- Cushions the front of a vibrating air pump in a wooden frame and takes up its play.
- Datum: the pump head's front end, on its axis.
- Pump head: plastic, 27.2 across. It is cylindrical for 6.5 back from the front end; ears stick out behind that.
- Frame plate: an arch of 29.8 diameter, concentric with the head, from 3.8 to 6.3 behind the datum. It slides on from above, after the cushion is in place.
- Deck: flat, 14.9 below the axis.
- Both leave a gap of 1.3 to the head.
- Vibration at about 92 Hz, in bursts of a second or so. Light load: the pump head weighs some 12 g.
- Dry indoor use. One for each product, 20,000 a year.

The gap to fill is the same 1.3 under the arch and above the deck, so one strip of even thickness serves both. Self-adhesive foam tape, die-cut and wrapped round the head, needs no mould and no separate glue.

I take 2 mm tape. It is squeezed by 0.7, or 35%, which holds the head firmly yet lets the arch slide over it.

The strip is 6 wide. From the front end it stops 0.5 short of the ears and lies under 2.2 of the arch's 2.5 thickness.

It wraps 344° of the head, about 82 mm along the surface. The open 16°, some 4 mm, allows for a strip that is cut long or stuck on a little askew, so its ends never overlap and double the thickness.

The model, in OpenSCAD:

```openscad
// Foam band. z = 0 at its rear edge, 6 behind the pump head's front end; z runs forward.

$fn = 96;

PUMP_D = 27.2;
BAND_T = 2;
BAND_W = 6;
BAND_GAP = 16;

rotate_extrude(angle = 360 - BAND_GAP)
    translate([PUMP_D / 2, 0])
        square([BAND_T, BAND_W]);
```
